- Keeps dust and splashes out of the gap between a robot's elbow housing and the link that turns in front of it.
- Heights run from the turning link's shoulder.
- Housing, fixed: a seat 115.6 mm across from 10.9 to 11.9, then a groove 114 mm across from 11.9 to 13.4, then the 118 mm barrel.
- Turning side: a smooth plastic ring, 115.6 mm across and 1.5 mm thick, from 0.3 to 10.3. It is split, to be sprung on, and a gap of 2 mm stays open between its ends.
- It must stay on the housing while the ring turns at up to 180 deg/s, both ways.
- It is fitted last, stretched over the turning link, and its edge is folded back for service.
- Must stand some grease.
- 300 a year.

One side has to hold and the other has to slide, so the band needs a positive grip on the housing. Stretch alone could let it creep off as the joint turns back and forth. I give it a bead, 1.5 mm wide and 0.8 mm high, that drops into the groove.

The band is 5.5 mm wide, from 7.9 to 13.4. That bridges the 0.6 mm gap and leaves a lip of 2.4 mm on the plastic ring. More lip would only add drag.

The lip can't close the split in the plastic ring: a slot 2 mm wide and 1.5 mm deep runs through under it and lets dust and splashes in. The slot must be filled flush with soft silicone sealant, which must cure before the band goes on, or the lip would stick to it. The model doesn't have this filling yet.

The bore is moulded at 113.6 mm for a seat of 115.6 mm, a stretch of 1.8 %. It presses the lip on lightly and still lets it be folded back by hand.

On its seat it is 1.5 mm thick and stands 0.3 mm proud of the barrel, with chamfered edges.

The model has both bore and outside as moulded, so the outside is 116.6 mm across and the wall 1.5 mm. Stretched on, the outside comes to 118.6 mm. Moulded at that size, the wall would be 2.5 mm and the band would stand about 1.3 mm proud.

NBR stands the grease, and compression moulding forms the bead in one step.

The model, in CadQuery:

```python
"""Medium joint band."""

import cadquery as cq

BAND_T, BAND_W, BAND_PROUD, BAND_GRIP = 1.5, 5.5, 0.3, 1
BAND_LIP, BAND_BEAD_W, BAND_BEAD_H = 1, 1.5, 0.8  # the band's bead lies in a groove of the housing, behind a lip
CHAMFER = 0.4


def joint_band(r, skirt_h):
    """Its bead keeps it on the housing both ways. Bore and outside are drawn as moulded, before the band is stretched on."""
    mouth_z = skirt_h + 0.6
    band_z = mouth_z + BAND_LIP + BAND_BEAD_W
    rebate_r = r + BAND_PROUD - BAND_T
    inside, low = round(rebate_r - min(0.02 * rebate_r, BAND_GRIP), 1), band_z - BAND_W
    outside, bead_r, bead_z = inside + BAND_T, inside - BAND_BEAD_H, band_z - BAND_BEAD_W
    return (
        cq.Workplane("XZ")
        .polyline([
            (inside, low),
            (outside - CHAMFER, low),
            (outside, low + CHAMFER),
            (outside, band_z - CHAMFER),
            (outside - CHAMFER, band_z),
            (bead_r, band_z),
            (bead_r, bead_z),
            (inside, bead_z),
        ])
        .close()
        .revolve(360, (0, 0, 0), (0, 1, 0))
    )


result = joint_band(r=59, skirt_h=10.3)
```
